The speed switch and mains inlet of a ceiling fan unit share one small panel on the wall of its inlet guard. Sizes in mm from the panel's centre, along the wall.

- Cover a window in the wall, 78 x 24. The wall is 0.76 thick and flat for 21.5 above and below the centre.
- Meet M3 screws at ±45.5, with 5.6 mm heads.
- Hold a rotary switch at +21.5 by its M7 bush and nut.
- Hold a C14 appliance inlet at -22.5. It snaps into a cut-out of 27.5 x 20 in a 1.5 mm panel, and its flange is 33 x 25.
- Mark the switch's four places, 90 degrees apart, so that they show round a knob 25 across.
- Bear the push and pull of the mains connector.
- Last in room air at 5 to 40 °C.
- 3,000 a year.

The inlet's snaps need a 1.5 mm panel, and the guard's wall is half that. So the plate is 1.52 mm zinc-coated steel, which also stiffens the wall where the connector is pushed and pulled.

It measures 106 x 38 mm. That overlaps the window by 14 mm at the ends and 7 mm above and below, and stays on the flat of the wall. The inlet's flange clears the nearer screw head by 3.7 mm.

The switch passes a 7.3 mm hole, 0.3 mm over its bush. The screws have 3.4 mm holes.

Four ticks start 13.5 mm from the switch's axis, 1 mm outside the knob, and are 3 mm long. The laser engraves them 0.3 mm deep before it cuts the outline, so marks and holes come from one set-up and there is no print to rub off. The plate needs no bend. Its corners are rounded to 2 mm for the hand.

The part in CadQuery (millimetres):

```python
"""Face plate."""

import cadquery as cq

HEAVY_T = 1.52
M3_HOLE = 3.4
KNOB_X = -137
INLET_X = -93
BOX_SCREWS = (-161, -70)
PLATE_X, PLATE_L, PLATE_W, PLATE_R = sum(BOX_SCREWS) / 2, 106, 38, 2
SPEEDS = 3
TICK_IN, TICK_L, TICK_W, TICK_DEPTH = 13.5, 3, 0.15, 0.3  # one for each of its places
INLET_CUT = (27.5, 20)
SWITCH_HOLE = 7.3


def face_plate_blank():
    return (
        cq.Workplane("XY")
        .rect(PLATE_L, PLATE_W)
        .extrude(-HEAVY_T)
        .edges("|Z")
        .fillet(PLATE_R)
        .faces(">Z")
        .workplane(origin=(0, 0, 0))
        .pushPoints([(PLATE_X - INLET_X, 0)])
        .rect(*INLET_CUT)
        .cutThruAll()
        .pushPoints([(PLATE_X - KNOB_X, 0)])
        .hole(SWITCH_HOLE)
        .pushPoints([(PLATE_X - x, 0) for x in BOX_SCREWS])
        .hole(M3_HOLE)
    )


plate = (
    face_plate_blank()
    .center(PLATE_X - KNOB_X, 0)
    .polarArray(TICK_IN + TICK_L / 2, 0, 360, SPEEDS + 1)
    .rect(TICK_L, TICK_W)
    .cutBlind(-TICK_DEPTH)
)

result = plate
```
